A gimbal arm, 24 mm wide and 12 mm thick, lies flat across a motor's round output flange of 56 mm, and this part holds it there while letting it slide lengthwise for balance when loosened. With the flange's face as z = 0 and x along the arm, the flange has M3 threads 4 mm deep at x and y = ±16, a 4 mm thumb screw that locks the joint for transport comes down at x = 7.9, y = 19.5, and the arm's edge at y = 12 has a closed slot, 3.2 mm wide and 2.5 mm deep, at z = 6, in which something must run to end the slide. The arm bends the joint with 3 N m at rest and ten times that in a hard landing, and 400 pieces are needed a year.

I make the cap a bridge: a 56 mm disc with a slot 24.15 mm wide for the arm. The slot is 0.3 mm shallower than the arm is thick, so the cap presses on the arm and never lands on the flange.

Four M3 screws at 0.5 N m pull with about 0.8 kN each, 3.3 kN in all. The arm would start to rock about its edge at 3.3 kN x 12 mm = 40 N m, above the 30 N m of a hard landing. The roof over the arm is 2.5 mm thick. Each side pulls 1.65 kN, 4 mm outside the arm's edge, which bends the roof with about 125 MPa; 6061 stands that.

The solid cheeks do the rest. One has an M4 thread for the transport lock, and a radial M3 thread for a screw whose tip runs in the arm's slot. The heads are sunk 2.3 mm. Slot and upright holes are milled from below, then the cap is turned over for its bevel and counterbores. The radial thread takes a third set-up, from the side.

The model, in FreeCAD:

```python
"""Clamp cap. Here z = 0 lies 4.5 mm below the flange's face, which is at FLANGE_TOP."""

import math

import FreeCAD as App
import Part
from FreeCAD import Vector

CLEAR = {1.6: 1.8, 2: 2.4, 2.5: 2.9, 3: 3.4, 4: 4.5, 6.35: 6.6}  # clearance holes
COUNTERBORE = {3: 6, 4: 8, 6.35: 11}


def corners(x, y, at=(0, 0)):
    return [(at[0] + sx * x, at[1] + sy * y) for sy in (-1, 1) for sx in (-1, 1)]


def polar(r, angle):
    return (r * math.cos(math.radians(angle)), r * math.sin(math.radians(angle)))


SPLIT = 0.3  # the cap stands this far off the flange, so that it squeezes the arm
JOINT_D = 56
FLANGE_Z = 0.5
FLANGE_T = 4
FLANGE_TOP = FLANGE_Z + FLANGE_T
FLANGE_SCREWS = corners(16, 16)
CAP_LOCK_R = 21
CAP_LOCK_ANGLE = 68
CAP_LOCK = polar(CAP_LOCK_R, CAP_LOCK_ANGLE)
CAP_H, CAP_HEAD_Z, CAP_EDGE, CAP_SLOT_W = 19, 16.7, 1.5, 24.15
LINK_T = 12
LINK_Z = FLANGE_TOP + LINK_T / 2


def pins(places, d, z0, z1):
    return [Part.makeCylinder(d / 2, z1 - z0, Vector(x, y, z0)) for x, y in places]


def make_clamp_cap():
    z0, z1 = FLANGE_TOP + SPLIT, CAP_H - CAP_EDGE
    cap = Part.makeCylinder(JOINT_D / 2, z1 - z0, Vector(0, 0, z0))
    cap = cap.fuse(Part.makeCone(JOINT_D / 2, JOINT_D / 2 - CAP_EDGE, CAP_EDGE, Vector(0, 0, z1)))
    cap = cap.removeSplitter()
    cap = cap.cut(Part.makeBox(2 * JOINT_D, CAP_SLOT_W, LINK_T, Vector(-JOINT_D, -CAP_SLOT_W / 2, LINK_Z - LINK_T / 2)))
    cap = cap.cut(pins(FLANGE_SCREWS, CLEAR[3], FLANGE_TOP, CAP_H))
    cap = cap.cut(pins(FLANGE_SCREWS, COUNTERBORE[3], CAP_HEAD_Z, CAP_H))
    stop = Part.makeCylinder(3 / 2, JOINT_D / 2 + 1, Vector(0, 0, LINK_Z), Vector(0, 1, 0))
    cap = cap.cut(pins([CAP_LOCK], 4, FLANGE_TOP, CAP_H) + [stop])  # transport lock, and the slide's stop screw
    return cap.removeSplitter()


result = make_clamp_cap()
Part.show(result)
```
